- Holds two fibre plugs side by side, so that one hand plugs and unplugs both. Datum: midway between the plugs' axes, level with the wide groove in their grips.
- Axes 12.7 mm apart. Each plug needs a little sideways freedom to find its port.
- Each grip: 9.15 mm wide, 7.95 mm high, with 0.3 mm chamfers along its four corners, from 4.75 mm ahead of the datum to 5.25 mm behind it.
- Grooves ring each grip down to a height of 7.32 mm: one 1.9 mm wide at the datum, and 0.7 mm wide ones at 2.1 and 3.5 mm to either side.
- A technician must be able to take a plug out sideways and put it back without tools, always level with its twin.
- Along the axes: 20 N a plug by hand, and 100 N a plug if someone holds the clip while the cable is pulled.
- V0, indoors, dry to damp. 200,000 a year.

Sideways entry means a pocket open at each outer side. Two plates, 0.9 mm thick, are joined by a hollow web, whose even walls avoid sink marks. The pockets are 9.35 x 8.05 mm, so each plug can move 0.1 mm either way across the pair.

Sloped hooks at the plates' outer edges reach about 0.6 mm inward past the grip's top and bottom edges. The plates spring apart as a plug is pushed in or out. Unfilled V0 PA6 is tough enough for repeated swaps.

Friction wouldn't carry the pull, so ribs inside the plates do. They are 1.8 mm wide and enter only the 1.9 mm groove, which keeps both plugs level. With 100 N on about 4 mm² of rib face, the pressure is 25 MPa.

The mould parts at the ribs, and the plates have draft away from there. A slide on each side forms the gap between the hooks. The clip is symmetric, so it doesn't prevent a plug from going in upside down.

CAD program (CadQuery, mm):

```python
"""Duplex clip."""

import cadquery as cq

PITCH = 12.7
OUTER_H = 7.32
DRAFT = 0.5  # degrees, on moulded faces
EDGE = 0.1  # the ribs' play in the groove, and the hooks' inset from the plates' rim
GRIP_W = 9.15
GROOVES = [(-3.5, 0.7), (-2.1, 0.7), (0, 1.9), (2.1, 0.7), (3.5, 0.7)]  # (place, length); only the middle one takes the clip's rib
CLIP_W, CLIP_H, CLIP_L, CLIP_WALL, CLIP_PLAY = 23.8, 9.85, 10.5, 0.9, 0.2
HOOK_L, HOOK_DEPTH, HOOK_BACK, HOOK_LAND = 2.5, 0.7, 0.25, 0.15
POCKET_W, POCKET_H = GRIP_W + CLIP_PLAY, CLIP_H - 2 * CLIP_WALL
HOOK_X = (PITCH + GRIP_W) / 2

web = (PITCH - POCKET_W) / 2

# two plates on a hollow web
outline = cq.Sketch().rect(CLIP_W, CLIP_H).vertices().fillet(0.4)
pocket_x = web + CLIP_W / 2
openings = (
    cq.Sketch()
    .push([(-pocket_x, 0), (pocket_x, 0)])
    .rect(CLIP_W, POCKET_H)
    .reset()
    .rect(2 * (web - CLIP_WALL), POCKET_H)
    .reset()
    .vertices()
    .fillet(0.4)
)
clip = (
    cq.Workplane("XY")
    .placeSketch(outline)
    .extrude(CLIP_L / 2, taper=DRAFT)
    .cut(cq.Workplane("XY").placeSketch(openings).extrude(CLIP_L / 2, taper=-DRAFT))
)

# hooks at the corners, sloped to let a plug in and out
root, tip, rim = (POCKET_H + CLIP_WALL) / 2, POCKET_H / 2 - HOOK_DEPTH, CLIP_W / 2 - EDGE
crest = HOOK_X + HOOK_BACK
hooks = (
    cq.Workplane("XY")
    .workplane(offset=CLIP_L / 2)
    .polyline([
        (HOOK_X - HOOK_BACK, root),
        (crest, tip),
        (crest + HOOK_LAND, tip),
        (rim, tip + rim - crest - HOOK_LAND),
        (rim, root),
    ])
    .close()
    .extrude(-HOOK_L)
    .mirror("XZ", union=True)
    .mirror("YZ", union=True)
)

# ribs that take the housings along, by their wide groove
rib_x, rib_y = web - CLIP_WALL / 2, (OUTER_H + EDGE) / 2
ribs = (
    cq.Workplane("XY")
    .moveTo(rib_x, rib_y)
    .rect(HOOK_X - 1 - rib_x, root - rib_y, centered=False)
    .extrude((dict(GROOVES)[0] - EDGE) / 2)
    .mirror("XZ", union=True)
    .mirror("YZ", union=True)
)

result = clip.union(hooks).union(ribs).mirror("XY", union=True)
```
